Job: carry a navigation laser and an obstacle camera on top of a post, high on a driverless stacker. The datum is the post's axis; "forward" points to the truck's forks.

- Post: 40 mm square steel tube, closed at its foot.
- Laser: stands on top, base 106 × 106 centred on the post, 0.8 kg. Two M5 screws from below, 32 to each side and 28 forward.
- Camera: hangs below, 0.8 kg. Two M5 screws from above, 30 to each side and 92 rearward.
- Before the camera is fitted, a straight driver must reach down past the post to two screws, 32 to each side and 62 rearward.
- The laser must stay level: less than 0.05° of sag from the weights.
- Indoor use, 150 a year.

Laser and camera share one post, so one plate takes both, the laser above and the camera below. It is 4 mm S235, laser-cut, folded once and welded to the post.

- The flat part is 124 mm wide, and runs from 124 mm behind the axis to 70 mm in front of it. This covers the camera's screws and gives the laser's base a full seat across.
- The camera hangs 72 mm behind the post's face. The post holds only 40 mm of the plate's width, so only a strip that wide is counted: 40 × 4³ / 12 = 213 mm⁴. The camera's 7.8 N tilt it by 7.8 × 72² / (2 × 210,000 × 213) = 0.00045 rad, or 0.03°, which keeps the laser level.
- Four 5.5 mm holes take the M5 screws. Two 12 mm holes let the driver through to the screws below.
- A 10 mm hole over the post vents it, as it is closed at its foot and welded round the top.
- Along the right edge a flap 85 mm long slopes down at 32°. Beside the camera it is cut away, together with 8 mm of the flat part's edge.

The part in FreeCAD (millimetres):

```python
"""Head plate. x points right, y forward and z up; the post's axis is at x = 0, y = 792, and the flat part's underside at z = 0."""

import math
import FreeCAD as App
import Part
from FreeCAD import Vector

CLEAR = {3: 3.4, 4: 4.5, 5: 5.5, 6: 6.6, 8: 9, 12: 13.5, 16: 17, 20: 22}
DRIVER_HOLE = 12
POST_Y = 792
HEAD = 4
HEAD_HALF = 62
HEAD_Y = (668, 862)
VISOR, VISOR_ANGLE = 85, 32
LASER_SCREW = (32, 820)
CAMERA_SCREW = (30, 700)
SOUNDER_SCREW = (32, 730)


def both(half):
    """The corners of a right half, and their mirror images."""
    return [*half, *((-c[0], *c[1:]) for c in half[::-1] if c[0])]


def folded(half, length, angle, thickness, radius, y):
    """The section at y of a sheet that bends down at x = half; radius is the bend's inside radius."""
    along = Vector(math.cos(angle), 0, -math.sin(angle))
    up = Vector(0, 0, 1)
    middle = Vector(math.sin(angle / 2), 0, math.cos(angle / 2))
    normal = Vector(math.sin(angle), 0, math.cos(angle))
    centre = Vector(half - radius * math.tan(angle / 2), y, -radius)
    outside = radius + thickness

    near_start = Vector(-half, y, 0)
    near_end = Vector(half, y, 0) + along * length
    far_start = near_start + up * thickness
    far_end = near_end + normal * thickness
    near_bend = [centre + way * radius for way in (up, middle, normal)]
    far_bend = [centre + way * outside for way in (normal, middle, up)]

    edges = [
        Part.LineSegment(near_start, near_bend[0]).toShape(),
        Part.Arc(*near_bend).toShape(),
        Part.LineSegment(near_bend[2], near_end).toShape(),
        Part.LineSegment(near_end, far_end).toShape(),
        Part.LineSegment(far_end, far_bend[0]).toShape(),
        Part.Arc(*far_bend).toShape(),
        Part.LineSegment(far_bend[2], far_start).toShape(),
        Part.LineSegment(far_start, near_start).toShape(),
    ]
    return Part.Face(Part.Wire(edges))


def bores(places, d, depth):
    """Cylinders for through holes, standing on z = 0."""
    return [Part.makeCylinder(d / 2, depth, Vector(x, y, 0)) for x, y in places]


SOUNDER_SPOTS = both([SOUNDER_SCREW])
HEAD_SPOTS = both([LASER_SCREW, CAMERA_SCREW])

drop = math.radians(VISOR_ANGLE)
section = folded(HEAD_HALF, VISOR, drop, HEAD, HEAD, HEAD_Y[0])
plate = section.extrude(Vector(0, HEAD_Y[1] - HEAD_Y[0], 0))
plate = plate.cut(Part.makeBox(2 * VISOR, 2 * VISOR, 2 * VISOR,
                               Vector(HEAD_HALF - 8, POST_Y - 50 - 2 * VISOR, -VISOR)))
holes = bores(HEAD_SPOTS, CLEAR[5], HEAD)
holes += bores(SOUNDER_SPOTS, DRIVER_HOLE, HEAD)
holes += bores([(0, POST_Y)], 10, HEAD)  # vents the post
plate = plate.cut(holes)

result = plate
Part.show(result)
```
